Each year 3,000 sliding jaws are needed for an air gripper that uses two, the second turned half a turn about the piston's axis. Datum: that axis at the cover's face; x rearward, y outward, z up; jaw open; mm.

- Guide: hardcoated channel, x 0–20, 17.97 ± 0.03 wide in z, ending at y 20. Both jaws share it.
- Drive: a 6.95 roller at z 4.3–8.9 moves from x 5.5 to 13 at y 0 and must draw the jaw in by 5.25. It pushes with up to 530 N. The piston has its own stops.
- Between the jaws moves the drive head, 14 in diameter, with flats at z ±4.2.
- Finger: slot 10 wide, 3 deep, edges chamfered 0.6; two M4 screws 10 apart in x, centred on x 10. The jaw ends within y 37.5.
- Loads at the finger: 178 N toward the cover; 90 N at a 38 lever.
- Greased, light dust.

The roller's load calls for a hard cam and the finger screws for tough threads. I mill the jaw from 16MnCr5, case-harden it short of the threads, and grind the guide faces and cam slot.

The slot is 7 wide and leans atan(5.25 / 7.5) = 35° from x. It runs 0.4 past each end of the travel, so the piston stops first.

To guide the 3.4 N m finger moment, the jaw reaches past the centre as a tail 4.75 thick, above the drive head. The turned jaw's tail passes below. The tail ends on a slant, 6 past the axis at the cover and 3.2 at the channel's floor. The heel has full thickness and bears on both sides of the channel.

The channel varies by more than the play I want, so thickness is ground in three grades 0.02 apart, 17.94 in the middle.

A key 10 wide and 2.8 high locates the finger, which seats on the shoulders beside it. The key's 0.5 root radius clears the finger's chamfer.

CAD program (FreeCAD, mm):

```python
"""Jaw. Case-hardened slide with a soft keyed end, drawn open; the origin is on the piston's axis at the cover's face."""

import math
import FreeCAD as App
import Part
from FreeCAD import Vector

M4 = (4, 0.7, 3.3)
M4_MOUTH = 4.4
POINT = 140  # drill point angle
LEAD = 0.3  # lead-in chamfer
BODY_W = 40  # square
CHANNEL_DEPTH, CHANNEL_W = 20, 18
SLOT_W = 7
STROKE = 7.5
CAM_ANGLE = 35  # from the piston's axis
JAW_TRAVEL = STROKE * math.tan(math.radians(CAM_ANGLE))
PIN_X = 5.5
CAM_OVERRUN = 0.4  # the piston stops first
HEAD_D = 14
HEAD_T = 8.4
HEAD_PLAY = 0.02
JAW_PLAY_X, JAW_PLAY_Z = 0.04, 0.06  # the hardcoat takes 0.03 of the latter
JAW_FRONT, JAW_REAR, JAW_T = JAW_PLAY_X / 2, CHANNEL_DEPTH - JAW_PLAY_X / 2, CHANNEL_W - JAW_PLAY_Z
JAW_SHOULDER = 30
JAW_FRONT_EDGE, JAW_REAR_EDGE = 0.4, 0.8
KEY_W, KEY_H, KEY_R, KEY_EDGE = 10, 2.8, 2, 0.5
ROOT_R = 0.5  # at the key's root and in the other inside corners
FINGER_PITCH = 10  # two M4 for a finger, which seats on the shoulders: its slot's edges need a chamfer of 0.6 x 45 to clear the key's root
FINGER_THREAD, FINGER_DRILL = 7, 9.5
TAIL_Y, LAP_ROOM, LAP_CORNER = (-6, -3.2), 0.3, 0.4
HEEL_Y = tuple(2 * JAW_TRAVEL + LAP_ROOM - y for y in TAIL_Y)
RECESS_Y = JAW_TRAVEL + HEAD_D / 2 + LAP_ROOM
RECESS_Z = HEAD_T / 2 + HEAD_PLAY
HEEL_Z = LAP_ROOM - RECESS_Z


def point_length(d):
    """Length of a drill's cone."""
    return d / 2 / math.tan(math.radians(POINT / 2))


def hole(d, depth, mouth, thread, thread_depth):
    """What a countersunk hole takes away, from z = 0 down; a thread stands at its major diameter."""
    top = thread[0]
    tip = depth + point_length(d)
    half = [
        (0, 0),
        (0, -tip),
        (d / 2, -depth),
        (d / 2, -thread_depth),
        (top / 2, -thread_depth),
        (top / 2, (top - mouth) / 2),
        (mouth / 2, 0),
        (0, 0),
    ]
    face = Part.Face(Part.makePolygon([Vector(x, 0, z) for x, z in half]))
    return face.revolve(Vector(0, 0, 0), Vector(0, 0, 1), 360)


def cam_ends(overrun=CAM_OVERRUN):
    """Centres of the two round ends of a jaw's cam slot."""
    dx, dy = overrun * math.cos(math.radians(CAM_ANGLE)), overrun * math.sin(math.radians(CAM_ANGLE))
    return Vector(PIN_X - dx, -dy, 0), Vector(PIN_X + STROKE + dx, JAW_TRAVEL + dy, 0)


def lap_edge(front_y, rear_y):
    """A step across a jaw, from outside its front face to outside its rear face; it flares at both ends, so that no sharp corner meets the guide."""
    slope, flare = (rear_y - front_y) / CHANNEL_DEPTH, LAP_CORNER + 1
    (x0, y0), (x1, y1) = [(x, front_y + slope * x) for x in (JAW_FRONT + LAP_CORNER, JAW_REAR - LAP_CORNER)]
    return [(x0 - flare, y0 + flare), (x0, y0), (x1, y1), (x1 + flare, y1 + flare)]


def lap_cut(front_y, rear_y, floor):
    """What such a step takes from the jaw's inner end, below z = floor."""
    edge = lap_edge(front_y, rear_y)
    plan = [(edge[0][0], -BODY_W), (edge[-1][0], -BODY_W), *edge[::-1], (edge[0][0], -BODY_W)]
    face = Part.Face(Part.makePolygon([Vector(x, y, floor) for x, y in plan]))
    cutter = face.extrude(Vector(0, 0, -BODY_W))
    return cutter.makeFillet(ROOT_R, [e for e in cutter.Edges if e.CenterOfMass.z > floor - 0.01])


middle = CHANNEL_DEPTH / 2

# Bar with chamfered edges
section = [
    (JAW_FRONT, -JAW_T / 2 + JAW_FRONT_EDGE),
    (JAW_FRONT + JAW_FRONT_EDGE, -JAW_T / 2),
    (JAW_REAR - JAW_REAR_EDGE, -JAW_T / 2),
    (JAW_REAR, -JAW_T / 2 + JAW_REAR_EDGE),
    (JAW_REAR, JAW_T / 2 - JAW_REAR_EDGE),
    (JAW_REAR - JAW_REAR_EDGE, JAW_T / 2),
    (JAW_FRONT + JAW_FRONT_EDGE, JAW_T / 2),
    (JAW_FRONT, JAW_T / 2 - JAW_FRONT_EDGE),
]
outline = Part.makePolygon([Vector(x, TAIL_Y[0], z) for x, z in section + section[:1]])
jaw = Part.Face(outline).extrude(Vector(0, JAW_SHOULDER - TAIL_Y[0], 0))

# Key that locates the finger
key = Part.makeBox(JAW_REAR - JAW_FRONT, KEY_H, KEY_W, Vector(JAW_FRONT, JAW_SHOULDER, -KEY_W / 2))
corners = [
    e for e in key.Edges
    if e.CenterOfMass.y > JAW_SHOULDER + KEY_H - 0.01 and abs(e.CenterOfMass.z) < 0.01
]
key = key.makeFillet(KEY_R, corners)
rim = [
    e for e in key.Edges
    if abs(abs(e.CenterOfMass.z) - KEY_W / 2) < 0.01 and e.CenterOfMass.y > JAW_SHOULDER + KEY_EDGE / 2
]
key = key.makeChamfer(KEY_EDGE, rim)
jaw = jaw.fuse(key).removeSplitter()
root = [
    e for e in jaw.Edges
    if abs(e.CenterOfMass.y - JAW_SHOULDER) < 0.01 and abs(abs(e.CenterOfMass.z) - KEY_W / 2) < 0.01
]
jaw = jaw.makeFillet(ROOT_R, root)

# Tail's end, recess for the driver's head, and room for the other jaw's tail
jaw = jaw.cut(lap_cut(*TAIL_Y, JAW_T)).removeSplitter()
jaw = jaw.cut(lap_cut(RECESS_Y, RECESS_Y, RECESS_Z)).removeSplitter()
jaw = jaw.cut(lap_cut(*HEEL_Y, HEEL_Z)).removeSplitter()

# Cam slot
start, end = cam_ends()
along = (end - start).normalize() * (SLOT_W / 2)
across = Vector(-along.y, along.x, 0)
slot = Part.Wire([
    Part.LineSegment(start - across, end - across).toShape(),
    Part.Arc(end - across, end + along, end + across).toShape(),
    Part.LineSegment(end + across, start + across).toShape(),
    Part.Arc(start + across, start - along, start - across).toShape(),
])
jaw = jaw.cut(Part.Face(slot).extrude(Vector(0, 0, CHANNEL_W))).removeSplitter()

# Chamfers on the sliding faces: the ends of tail and heel, and both rims of the cam slot
for z in (-JAW_T / 2, RECESS_Z, JAW_T / 2):
    face = [f for f in jaw.Faces if f.BoundBox.ZLength < 0.01 and abs(f.CenterOfMass.z - z) < 0.01][0]
    outer = face.OuterWire
    edges = [min((e for e in outer.Edges if e.Length > middle), key=lambda e: e.CenterOfMass.y)]
    for wire in face.Wires:
        if not wire.isSame(outer):
            edges += wire.Edges
    jaw = jaw.makeChamfer(LEAD, edges)

# Finger screws
for x in (middle - FINGER_PITCH / 2, middle + FINGER_PITCH / 2):
    screw = hole(M4[2], FINGER_DRILL, M4_MOUTH, M4, FINGER_THREAD)
    screw.Placement = App.Placement(Vector(x, JAW_SHOULDER + KEY_H, 0), App.Rotation(Vector(1, 0, 0), -90))
    jaw = jaw.cut(screw)

result = jaw
Part.show(result)
```
